The fixed iron of a two-phase stepper motor, which also forms the middle of its case.

- Rotor: 50 teeth, 11.10 mm in diameter, two toothed cores half a tooth apart on either side of a magnet. One full step must be 1.8°.
- End caps: 20 mm square with 2 mm corner radii, 14 mm apart, held within 0.175 mm. Each has an 11.195 mm boss that enters the stator by 0.7 mm and centres on it.
- Four M2 tie screws pass through on a 16 mm square.
- Windings: 280 turns a phase of 0.214 mm wire, filling half their room. The winding needle wants a slot mouth over 1 mm and a lane of 0.8 mm between coils. All slot faces get a 0.1 mm epoxy coat.
- The air gap must lie between 0.04 and 0.08 mm.

The shop makes 3,000 a year for this motor and more for a sister range.

Forty stamped sheets of 0.35 mm electrical steel make the 14 mm stack.

Eight poles stand 45° apart. The rotor's tooth pitch is 7.2°, so 45° is 6.25 pitches, and each pole is a quarter pitch from the last: 1.8°. Each pole carries five teeth at the rotor's pitch, parted by slots 0.43 mm wide and 0.3 mm deep.

The poles are 1.3 mm wide, and the yoke is eight-sided inside, 18 mm across. That gives 70 turns a pole their room and leaves 0.85 mm between coils. The case wall is 1 mm at its thinnest flats, less 0.2 mm at the marks. The slot mouths are 1.25 mm, or 1.05 mm once coated.

The 11.2 mm bore is honed after stacking; it sets the 0.05 mm air gap and centres both caps. Each sheet is turned a quarter turn from the last, so a strip that is thicker along one edge doesn't build a leaning stack. A small notch in each sheet shows its turn.

CAD program (CadQuery, mm):

```python
"""Stator."""

import math

import cadquery as cq

EDGE = 0.2  # how far each pole runs into the frame, to join it
CORNER = 0.5  # inside corners of the yoke
M2_CLEAR = 2.2
FRAME, FRAME_CORNER = 20, 2
HOLE_SQUARE = 16
SHEET = 0.35
STATOR_SHEETS = 40
STATOR_L = STATOR_SHEETS * SHEET
MARK_W, MARK_DEPTH = 0.7, 0.2  # a notch in each sheet; each lies a quarter turn from the last
DIE_BREAK = 0.02  # the broken half of each sheet's punched edge lies back
POLES, POLE_TEETH, ROTOR_TEETH = 8, 5, 50
STATOR_BORE = 11.2
YOKE_AF = 18
POLE_W, SHOE_BACK, MOUTH_W = 1.3, 6.2, 1.25
TOOTH_GAP, TOOTH_DEPTH = 0.43, 0.3
POLE_PITCH = 360 / POLES


def octagon(across, corner=0):
    """A flat faces each pole."""
    section = (
        cq.Workplane("XY")
        .polygon(POLES, across / math.cos(math.pi / POLES))
        .extrude(STATOR_L)
        .rotate((0, 0, 0), (0, 0, 1), POLE_PITCH / 2)
    )
    if corner:
        section = section.edges("|Z").fillet(corner)
    return section


yoke, shoes = octagon(YOKE_AF, CORNER), octagon(2 * SHOE_BACK)

# each pole runs from the bore into the frame
pole_start, pole_end = STATOR_BORE / 2, YOKE_AF / 2 + EDGE
poles = (
    shoes.union(
        cq.Workplane("XY")
        .polarArray((pole_start + pole_end) / 2, 0, 360, POLES)
        .rect(pole_end - pole_start, POLE_W)
        .extrude(STATOR_L)
    )
    .cut(
        cq.Workplane("XY")
        .polarArray(SHOE_BACK, POLE_PITCH / 2, 360, POLES)
        .rect(2 * MOUTH_W, MOUTH_W)
        .extrude(STATOR_L)
    )
    .cut(cq.Workplane("XY").circle(STATOR_BORE / 2).extrude(STATOR_L))
)
for i in range(1, POLE_TEETH):
    poles = poles.cut(
        cq.Workplane("XY")
        .polarArray(STATOR_BORE / 2, (i - POLE_TEETH / 2) * 360 / ROTOR_TEETH, 360, POLES)
        .slot2D(2 * TOOTH_DEPTH, TOOTH_GAP)
        .extrude(STATOR_L)
    )

stator = (
    cq.Workplane("XY")
    .rect(FRAME, FRAME)
    .extrude(STATOR_L)
    .edges("|Z")
    .fillet(FRAME_CORNER)
    .faces(">Z")
    .workplane(origin=(0, 0, 0))
    .rarray(HOLE_SQUARE, HOLE_SQUARE, 2, 2)
    .hole(M2_CLEAR)
    .cut(yoke)
    .union(poles)
)

# the broken half of each sheet
land = (
    cq.Workplane("XY")
    .rect(FRAME - 2 * DIE_BREAK, FRAME - 2 * DIE_BREAK)
    .extrude(SHEET / 2)
    .edges("|Z")
    .fillet(FRAME_CORNER - DIE_BREAK)
)
ring = cq.Workplane("XY").rect(FRAME + 1, FRAME + 1).extrude(SHEET / 2).cut(land).val()
breaks = cq.Compound.makeCompound(
    [ring.moved(cq.Location((0, 0, i * SHEET))) for i in range(STATOR_SHEETS)]
)
stator = stator.cut(cq.Workplane(obj=breaks))

mark = (
    cq.Workplane("XY", origin=(FRAME / 2, 0, 0))
    .box(2 * MARK_DEPTH, MARK_W, SHEET, centered=(True, True, False))
    .val()
)
marks = cq.Compound.makeCompound(
    [
        mark.moved(cq.Location((0, 0, i * SHEET), (0, 0, 1), 90 * i))
        for i in range(STATOR_SHEETS)
    ]
)
stator = stator.cut(cq.Workplane(obj=marks))

result = stator
```
